We need the plate that carries the running gear on each side of a tracked robot, 60 a year. It lies flat on the chassis wall; the belt's inner edge runs 10 mm outside that wall. Positions are forward / up from the ground, in mm.

- M8 wheel axles at 30/28, 141/28, 252/28 and 67/56, each with a 20 mm round foot on the plate.
- An idler axle at −29/28 that must move 2 back and 13 forward. Its tension screw pushes on the plate's rear edge at −41, height 28.
- M5 threads in the wall at 20, 120, 190 and 260, all at height 62.
- At 312/66 a 42 mm gearmotor passes through. Its 66 mm flange is held by four M4 screws at ±21.5/±18.

One wheel may take 120 N, 26 mm outside the plate, and the belt pulls 134 N at the motor. Mud collects between wheels and chassis, whose floor is at 36. Stay 10 mm off the ground.

This is a flat part full of holes, so I laser-cut it from 4 mm 5052 and paint it. With no bends or countersinks, one drawing serves both sides.

A wheel's 120 N at 26 mm bends the plate with 3.1 N m. Between two soil slots there are 41 mm, less the axle's 8.4 mm hole. If only these 32.6 mm take it, that is 3120/87 = 36 MPa.

The idler gets more: driving forward, both runs of the belt pull on it, with up to 2 × 134 = 268 N, or 7.0 N m. With its axle right back, the plate is 29 mm high there and the slot leaves 21 mm of it: 6970/56 = 124 MPa. 5052-H32 yields at 160 MPa or more, so 4 mm is enough.

The outline is a band round the points that carry load. It keeps 12 mm round the front axle, 2 mm more than the axle's foot, which puts the lower edge 16 mm above the ground. At the motor it has a radius of 34, just outside the 66 mm flange. The motor's hole is 42.5 mm, so motor and housing go in from outside.

The idler gets a slot with 15 mm of travel. Two slots of 70 × 10 mm between the lower axles end at height 35, under the chassis floor, so soil can fall out there. Outline and soil slots are chamfered 0.4 mm on both faces, since either face may be outside.

The model, in CadQuery:

```python
"""Side plate."""

from math import acos, atan2, cos, hypot, pi, radians, sin
import cadquery as cq

SIDES = (-1, 1)
edge_break = 0.4  # on the cut edges of the chassis that a hand meets
clear = {2: 2.4, 3: 3.4, 4: 4.5, 5: 5.5, 8: 8.4}  # clearance holes
plate_t = 4
plate_screws = [(y, 62) for y in (20, 120, 190, 260)]
track_t = 3
rib_h = 3
wheel_d = 44
wheel_z = wheel_d / 2 + track_t + rib_h
idler = (-29, wheel_z)
carrier = (67, 56)
rollers = [(30 + 111 * k, wheel_z) for k in range(3)]
sprocket = (312, 66)
plate_rear, plate_bottom, plate_top, plate_nose_r = -41, 16, 74, 34
idler_back, idler_forward = 2, 13  # travel in its slot: right forward, the belt has 25 to spare
gear_d = 42
gear_play = 0.5
housing_pcd = 56
housing_screw_angle = 40
housing_screws = [(u * housing_pcd / 2 * cos(radians(housing_screw_angle)), v * housing_pcd / 2 * sin(radians(housing_screw_angle))) for u in SIDES for v in SIDES]


def wrap(circles):
    """The outline of a band round circles (x, y, r), counter-clockwise, as lines and arcs in turn."""
    after = circles[1:] + circles[:1]
    normals = [atan2(y1 - y0, x1 - x0) - acos((r0 - r1) / hypot(x1 - x0, y1 - y0)) for (x0, y0, r0), (x1, y1, r1) in zip(circles, after)]
    on = lambda c, a: (c[0] + c[2] * cos(a), c[1] + c[2] * sin(a))
    path = cq.Workplane("XY").moveTo(*on(circles[-1], normals[-1]))
    for k, this in enumerate(circles):
        start, end = normals[k - 1], normals[k]
        path = path.lineTo(*on(this, start)).threePointArc(on(this, start + (end - start) % (2 * pi) / 2), on(this, end))
    return path.close()


corner_r, ramp_z = 6, 42
outline = [(plate_rear + corner_r, plate_bottom + corner_r, corner_r), (rollers[-1][0], wheel_z, wheel_z - plate_bottom), (*sprocket, plate_nose_r),
           (20, plate_top - corner_r, corner_r), (plate_rear + corner_r, ramp_z - corner_r, corner_r)]

# The outline and the soil slots, with their rims broken
plate = (
    wrap(outline)
    .pushPoints([((a[0] + b[0]) / 2, wheel_z + 2) for a, b in zip(rollers, rollers[1:])])
    .slot2D(70, 10)  # lets soil fall out
    .extrude(plate_t)
    .faces("|Z")
    .edges()
    .chamfer(edge_break)
)

# Holes for the axles, the screws and the gear
plate = (
    plate.faces(">Z")
    .workplane(origin=(0, 0, 0))
    .pushPoints([*rollers, carrier])
    .hole(clear[8])
    .pushPoints([(idler[0] + (idler_forward - idler_back) / 2, idler[1])])
    .slot2D(idler_forward + idler_back + clear[8], clear[8])
    .cutThruAll()
    .pushPoints(plate_screws)
    .hole(clear[5])
    .pushPoints([sprocket])
    .hole(gear_d + gear_play)
    .pushPoints([(sprocket[0] + x, sprocket[1] + y) for x, y in housing_screws])
    .hole(clear[4])
)

result = plate
```
